This cross wall ties together the four long rails of a patrol robot's welded steel frame and carries the rear suspension's pivots. Heights are from the floor and widths from the robot's middle. Two 30 mm square rails lie at ±40 with their undersides at 115; two more lie at ±175 with their tops at 427. Pivot forks are welded to its rear face at ±204, between heights 147 and 223, and push or pull with up to 1.5 kN each; a cross tube on the front face takes that thrust to the lower rails. Plastic side panels, whose backs lie at ±296, are each held by an M5 screw 245 up and 22 behind the rear face. Battery leads pass at ±60 and ±100, 343 up, and a harness runs between the lower rails. Sixty a year, outdoors.

One 3 mm S235 sheet, laser cut, folded and welded in, joins all four rails at once. Notches with 0.15 mm of play a side fit the upper rails. One open notch, 110.3 mm wide, spans both lower rails and leaves the harness its way between them.

The panels' fixings are part of the same sheet: a 42 mm high tab at each side is bent rearward, with a 6.4 mm hole for a pressed M5 nut. This saves two brackets and their welding jig.

A window 344 x 188 mm passes the battery leads. It ends at ±172 and the outer windows begin at ±212, so a 40 mm web runs from each fork up to the top rail. No cut-out touches the forks' weld area, because the thrust enters there; the cross tube backs its lower half. Four 150 x 18 mm slots lie lower down.

The model, in build123d:

```python
"""Mid bulkhead."""

from build123d import *

DAMPER_X = 175
TUBE = 30
MID_Y = -30
PLATE_T = 3
FLOOR_Z, FRAME_Z, KEEL_X = 115, 427, 40
SKIN = 2
FENDER_IN = 296
FENDER_TOP = 410
FENDER_KNEE = 384
FENDER_SCREWS_Y = (-488, -8, 488)
FENDER_SCREW_Z = 245
CUT = Mode.SUBTRACT
SIDES = (1, -1)


def outline(points):
    """A closed outline through (u, v) or (u, v, corner radius)."""
    if sum(a[0] * b[1] - b[0] * a[1] for a, b in zip(points, [*points[1:], points[0]])) < 0:
        points = points[::-1]
    with BuildSketch(mode=Mode.PRIVATE) as sketch:
        Polygon(*(p[:2] for p in points), align=None)
        for u, v, radius in (p for p in points if len(p) == 3 and p[2]):
            fillet(sketch.vertices().sort_by_distance((u, v, 0))[0], radius)
    return sketch.sketch


def rect(u0, u1, v0, v1, radius=0):
    return outline([(u0, v0, radius), (u1, v0, radius), (u1, v1, radius), (u0, v1, radius)])


def discs(d, points=((0, 0),)):
    with BuildSketch(mode=Mode.PRIVATE) as sketch:
        with Locations(*points):
            Circle(d / 2)
    return sketch.sketch


def slots(length, width, points, angle=0):
    with BuildSketch(mode=Mode.PRIVATE) as sketch:
        with Locations(*points):
            SlotOverall(length, width, rotation=angle)
    return sketch.sketch


def flipped(points):
    return [(-p[0], *p[1:]) for p in points[::-1]]


def both(half):
    """The points, then their mirror images in the opposite order."""
    return [*half, *(p for p in flipped(half) if p[0])]


def beside(line, t):
    """The open line that runs t to the left of this one."""
    ways = [(Vector(b[:2]) - Vector(a[:2])).normalized() for a, b in zip(line, line[1:])]
    lefts = [Vector(-w.Y, w.X) for w in (ways[0], *ways, ways[-1])]
    shifts = [(a + b) * (t / (1 + a.dot(b))) for a, b in zip(lefts, lefts[1:])]
    return [(p[0] + s.X, p[1] + s.Y) for p, s in zip(line, shifts)]


def rounded(line, left, right):
    """An open line with one radius at its left turns and another at its right turns."""
    turns = [(b[0] - a[0]) * (c[1] - b[1]) - (b[1] - a[1]) * (c[0] - b[0]) for a, b, c in zip(line, line[1:], line[2:])]
    return [line[0], *((*p, left if turn > 0 else right) for p, turn in zip(line[1:], turns)), line[-1]]


def outer(line, t=SKIN):
    return rounded(line, 2 * t, t)


def inner(line, t=SKIN):
    return rounded(beside(line, t), t, 2 * t)


def folded(line, t=SKIN):
    """The section of a sheet that lies left of the line; every inside bend radius is one thickness."""
    return outline(outer(line, t) + inner(line, t)[::-1])


def pad(axis, start, end, sketch, mode=Mode.ADD):
    """Extrudes a sketch along an axis: for X it is drawn in (y, z), for Y in (x, z), for Z in (x, y)."""
    plane, way = {"X": (Plane.YZ.offset(start), (1, 0, 0)), "Y": (Plane.XZ.offset(-start), (0, 1, 0)), "Z": (Plane.XY.offset(start), (0, 0, 1))}[axis]
    extrude(plane * sketch, amount=end - start, dir=way, mode=mode)


def holes(axis, start, end, d, points=((0, 0),)):
    pad(axis, start, end, discs(d, points), CUT)


def fender_tabs(face, tip, screw_y):
    """A tab at each side of a bulkhead, bent from its outer face at y = face toward y = tip."""
    line = both([(FENDER_IN, tip), (FENDER_IN, face)])
    pad("Z", FENDER_SCREW_Z - 21, FENDER_SCREW_Z + 21, folded(line if tip < face else line[::-1], PLATE_T))
    holes("X", -FENDER_IN, FENDER_IN, 6.4, [(screw_y, FENDER_SCREW_Z)])


def bulkhead_side():
    """Clears the tab's bend, and backs the fender's top."""
    edge = FENDER_IN - 2 * PLATE_T - 2
    return [(edge, 220, 4), (edge, FENDER_KNEE, 4), (FENDER_IN, FENDER_TOP - 14, 4), (FENDER_IN, FENDER_TOP, 4), (edge, FRAME_Z, 4)]


def keel_notch():
    half = TUBE / 2 + 0.15
    return [(KEEL_X - half, FLOOR_Z), (KEEL_X - half, FLOOR_Z + TUBE), (KEEL_X + half, FLOOR_Z + TUBE), (KEEL_X + half, FLOOR_Z)]


near, half = MID_Y - PLATE_T, TUBE / 2 + 0.15
notch = [(DAMPER_X + half, FRAME_Z), (DAMPER_X + half, FRAME_Z - TUBE), (DAMPER_X - half, FRAME_Z - TUBE), (DAMPER_X - half, FRAME_Z)]
with BuildPart() as part:
    pad("Y", near, MID_Y, outline(both([*keel_notch()[2:], (240, FLOOR_Z, 8), (240, 190, 8), *bulkhead_side(), *notch])))
    fender_tabs(near, FENDER_SCREWS_Y[1] + 12, FENDER_SCREWS_Y[1])
    pad("Y", near, MID_Y, rect(-172, 172, 190, 378, 25), CUT)
    pad("Y", near, MID_Y, slots(150, 18, both([(148, 131), (85, 165)])), CUT)
    for s in SIDES:
        pad("Y", near, MID_Y, rect(s * 212, s * 268, 236, 406, 12), CUT)

result = part.part
```
